A robot truck charges through two copper strips on its front. This block carries them and keeps them apart, at 29 V and 50 A. Datum: the middle of its rear face; mm.

- Strips: 155 × 22 × 4.76, corner radius 3.5, level, with centre lines 20 above and below the datum. They must stand proud, as dock shoes slide on with 50 N each.
- Each strip has two M6 screws, 21 either side of centre, that run out at the rear as cable studs. A nut, 10 across flats and 5.2 high, locks each one tight behind the strip.
- Steel plate behind: a 110 × 72 window for the studs. Four M4 screws at (±76, ±37.5) enter from the rear by 9.
- People and docks brush past its front edges.
- Indoors, some dust. 300 a year.

At 300 a year a mould does not pay, so the block is milled from acetal sheet. Acetal insulates, takes up little water and holds threads. It measures 172 × 88 × 15, which covers the plate's window and all four M4 screws.

Each strip lies in a pocket 3 deep with 0.3 to 0.4 clearance at each edge. It stands 1.76 proud, so the shoes do not rub on the plastic. Between the pockets, 17.4 of plastic remains.

The lock nuts clamp metal on metal, so the current does not depend on plastic that creeps. Each sits in a round 12.5 hole, 5.5 deep under the strip: enough for the 5.2 nut. Behind it, 6.5 of acetal takes the clamping, with a 6.6 hole for the stud.

The M4 threads are blind, 10.5 deep, so the front stays closed. Front edges are rounded by 3. A recess 54 × 8 and 2 deep lies between the strips.

The part in CadQuery (millimetres):

```python
"""Contact insulator."""

import cadquery as cq

PITCH = {3: 0.5, 4: 0.7, 5: 0.8, 6: 1, 8: 1.25, 10: 1.5, 12: 1.75, 14: 2}
CLEAR = {3: 3.4, 4: 4.5, 5: 5.5, 6: 6.6, 8: 9, 10: 11, 14: 15}
SIDES = (-1, 1)


def four(du, dv, u=0, v=0):
    """The corners of a hole pattern, du and dv from its middle."""
    return [(u + a * du, v + b * dv) for b in SIDES for a in SIDES]


STRIP_L, STRIP_W, STRIP_PITCH, STRIP_SCREW_X, STRIP_SINK = 155, 22, 40, 21, 3
STRIP_POCKET, STRIP_R = (STRIP_L + 0.8, STRIP_W + 0.6), 3.5
INSULATOR = (172, 88, 15)
INSULATOR_HOLES = four(76, 37.5)
INSULATOR_THREAD = 10.5
STUD_POCKET = (12.5, 8.5)  # each stud is locked to its strip, metal on metal, by a nut in this pocket
INSULATOR_RECESS, INSULATOR_EDGE = (54, 8, 2), 3


def blind_thread(d, depth):
    """A hole up from z = 0; the drill goes past the finished depth and leaves its point."""
    drill, floor = round(d - PITCH[d], 1), depth + 3 * PITCH[d]
    return (
        cq.Workplane("XZ")
        .polyline([
            (0, 0),
            (d / 2, 0),
            (d / 2, depth),
            (drill / 2, depth),
            (drill / 2, floor),
            (0, floor + 0.3 * drill),
        ])
        .close()
        .revolve(360, (0, 0, 0), (0, 1, 0))
    )


w, h, t = INSULATOR
top = cq.Workplane("XY", origin=(0, 0, t))

recess = top.slot2D(*INSULATOR_RECESS[:2]).extrude(-INSULATOR_RECESS[2])
strip_pockets = (
    top.pushPoints([(0, side * STRIP_PITCH / 2) for side in SIDES])
    .rect(*STRIP_POCKET)
    .extrude(-STRIP_SINK)
    .edges("|Z")
    .fillet(STRIP_R)
)
thread = blind_thread(4, INSULATOR_THREAD)

part = (
    cq.Workplane("XY")
    .box(w, h, t, centered=(True, True, False))
    .faces(">Z")
    .edges()
    .fillet(INSULATOR_EDGE)
    .cut(recess)
    .cut(strip_pockets)
)

stud_points = four(STRIP_SCREW_X, STRIP_PITCH / 2)
part = part.cut(top.pushPoints(stud_points).circle(CLEAR[6] / 2).extrude(-t))
part = part.cut(top.pushPoints(stud_points).circle(STUD_POCKET[0] / 2).extrude(-STUD_POCKET[1]))

for x, y in INSULATOR_HOLES:
    part = part.cut(thread.translate((x, y, 0)))

result = part
```
